Each of a motor's twelve stator teeth has to be insulated at both ends before it is wound: 480,000 pieces a year. Datum: end face of the iron, z outward, x the radius from the motor axis, y across the tooth.

The tooth is 6 mm wide from x 19.1 to the yoke at 30.4. Toward the bore, at x 17.5, it flares at 45° to a shoe 7.8 mm wide at x 18.2. Over its last 2 mm tooth, flare and yoke are cut back by 0.85, and the shoe's sides by 0.7. There is a 2 mm hole at x 33, and bumps 1.5 x 0.2 mm at x 21.5 and 29.5. Paper liners, 0.25 thick, lie along the slots.

The coil is 70 turns of 0.56 mm wire between x 19.35 and 30.15, building up 1.5 mm at the bore and 3.5 at the yoke. At one end of the tooth its wires finish on two 1 x 5.5 mm pins at (31.5, ±5), which rise to z 6.7 through a board lying at z 4.7. Neighbouring teeth stand 30° apart. 200 V, up to 130 °C; resin is cast round it afterwards.

It has to insulate, guide wire and hold pins in one small piece, and 480,000 a year pay for a multi-cavity tool. Flame-retardant PBT-GF30 is moulded to thin walls and bears the heat.

A bridge 1 mm thick, with 0.7 mm rounded edges, carries the wire over the iron's corners. The inner wall is 3 mm high and the outer 4.7. The coil reaches 2.5 and 4.5 mm there, so it stays between the walls and under the board, which rests on the outer one.

Skirts 0.8 mm thick and 1.9 long fill the cut-back in the slots, and the liners lap over them. This lengthens the path from wire to iron. A 1.9 mm peg places the piece in the iron's hole, and shallow pockets take the bumps, with 0.1 mm to spare all round and in depth. In pockets only 0.2 mm deep, a bump that is slightly high would hold the piece off the iron, so they are 0.3 mm deep; the bridge keeps 0.7 mm over them.

Two posts have 0.96 mm holes, 2 deep, which grip the pins. The wall is open above them to let the wire out. The same shape serves both ends; one simply gets no pins.

The model, in FreeCAD:

```python
"""Tooth insulator."""

import math
import FreeCAD as App
import Part
from FreeCAD import Vector

draft = 1
tooth_half, shoe_half, shoe_edge, shoe_root, yoke_x = 3, 3.9, 18.2, 19.1, 30.4
dimples, dimple_d, dimple_high = ((21.5, 0), (29.5, 0)), 1.5, 0.2  # they lock each sheet to the next in the die
peg_x, peg_hole_d, peg_long, peg_play = 33, 2, 2.4, 0.1  # the die's pilot hole takes the insulator's peg
skirt_thick = 0.8
skirt_long = 1.9
liner_thick = 0.25
bridge_half, bridge_thick, bridge_round, bridge_end = 3.3, 1, 0.7, 34.6
inner_wall, outer_wall = (18.3, 19.3, 4.4, 3), (30.2, 31.4, 7.9, 4.7)  # from, to, half width, height
terminal_xy = (31.5, 5)
terminal_d = 1
terminal_deep = 2
terminal_press = 0.04
terminal_post = (2.8, 3.2)


def slope(angle):
    return math.tan(math.radians(angle))


def drafted_block(long, wide, high, taper, base):
    """Block centred on base, its sides leaning in by taper as it rises."""
    x, y, lean = long / 2, wide / 2, high * slope(taper)
    block = Part.makeWedge(-x, 0, -y, lean - y, lean - x, x, high, y, y - lean, x - lean)
    # a wedge rises along y
    return block.rotated(Vector(0, 0, 0), Vector(1, 0, 0), 90).translated(base)


terminals = [(terminal_xy[0], side * terminal_xy[1]) for side in (-1, 1)]

near, end, t = inner_wall[0], outer_wall[2], skirt_thick
post_wide, post_top = terminal_post
shoe_y = shoe_half + shoe_edge - near
skirt = [(near, shoe_y), (near, shoe_y - t * math.sqrt(2)), (shoe_root - t * slope(22.5), tooth_half - t), (yoke_x + t - liner_thick, tooth_half - t),
         (yoke_x + t, tooth_half - t + liner_thick), (yoke_x + t, end), (yoke_x, end), (yoke_x, tooth_half), (shoe_root, tooth_half)]

bridge = Part.makeBox(bridge_end - near - 0.5, 2 * bridge_half, bridge_thick, Vector(near + 0.5, -bridge_half, 0))
top_edges = [e for e in bridge.Edges if e.CenterOfMass.z > bridge_thick - 0.01 and e.BoundBox.YLength < 0.01]
bridge = bridge.makeFillet(bridge_round, top_edges)

walls = [drafted_block(last - first, 2 * half, high, draft, Vector((first + last) / 2, 0, 0))
         for first, last, half, high in (inner_wall, outer_wall)]

# skirts that line both slots, under the liners
outline = Part.makePolygon([Vector(x, y, 0) for x, y in skirt + skirt[:1]])
skirt_solid = Part.Face(outline).extrude(Vector(0, 0, -skirt_long))
skirts = [skirt_solid, skirt_solid.mirror(Vector(0, 0, 0), Vector(0, 1, 0))]

peg_r = (peg_hole_d - peg_play) / 2
peg = Part.makeCone(peg_r, peg_r - peg_long * slope(draft), peg_long, Vector(peg_x, 0, 0), Vector(0, 0, -1))

dimple_holes = [Part.makeCylinder((dimple_d + 2 * peg_play) / 2, dimple_high + peg_play, Vector(x, y, 0))
                for x, y in dimples]  # clear of a high bump

# posts for the terminal pins; the wall is open above them, for the wire
posts = [drafted_block(post_wide - 0.4, post_wide, post_top, draft, Vector(x + 0.2, y, 0)) for x, y in terminals]
openings = [drafted_block(2 * post_wide, post_wide - 0.4, outer_wall[3] - post_top, -draft, Vector(x, y, post_top))
            for x, y in terminals]
pin_holes = [Part.makeCylinder((terminal_d - terminal_press) / 2, terminal_deep, Vector(x, y, post_top - terminal_deep))
             for x, y in terminals]

insulator = bridge.multiFuse(walls + skirts + [peg] + posts).removeSplitter()
insulator = insulator.cut(dimple_holes + openings + pin_holes).removeSplitter()

result = insulator
Part.show(result)
```
